Each outer corner of a grey steel kiosk gets an upright band in the customer's blue, which also takes the knocks from ladders and trolleys. Sizes are in mm from the corner where the two wall faces meet at 90°; heights are from the foundation.

- Both walls are flat for 197 from the corner.
- A door frame begins 150 from the corner on one wall.
- The walls begin at height 160, on a base flush with them.
- The roof's edge hangs over the corner, with its underside at 2704.
- The band shows at least 100 wide on either wall and stands visibly off it, by no more than 40.
- Rain that gets behind it must run out.
- 240 a year, all alike.

A flat angle would look like part of the wall and dent at the first knock. I fold 2 mm DC01 into an angle with a lip along each edge, so it stands 20 mm proud and forms a box with the corner behind it. Three bends in one laser-cut blank do this.

Each face is 130 mm wide. It covers 110 mm of wall and ends 40 mm short of the door frame. The lips just reach the wall, so they close the edges and give a line to weld along. The section is symmetrical about the corner, so one piece fits all four.

It runs from height 160 to 2703, 1 mm under the roof's edge. Its foot is open and overhangs the flush base, so water drains straight down.

The model, in CadQuery:

```python
"""Corner trim."""

import cadquery as cq

SHEET = 2
PANEL_R = 4
BASE_H = 160
TRIM_W, TRIM_PROUD, TRIM_TOP = 130, 20, 2703

height = TRIM_TOP - BASE_H
middle = TRIM_PROUD - TRIM_W / 2

# A square tube with rounded corners, PANEL_R on the inside
tube = (
    cq.Workplane("XY", origin=(middle, -middle, BASE_H))
    .rect(TRIM_W, TRIM_W)
    .extrude(height)
    .edges("|Z")
    .fillet(PANEL_R + SHEET)
    .faces("|Z")
    .shell(-SHEET)
)

# The wall corner takes up one quadrant and leaves a short return at each end
wall = cq.Workplane("XY", origin=(-TRIM_W, 0, BASE_H)).box(TRIM_W, TRIM_W, height, centered=False)

result = tube.cut(wall)
```
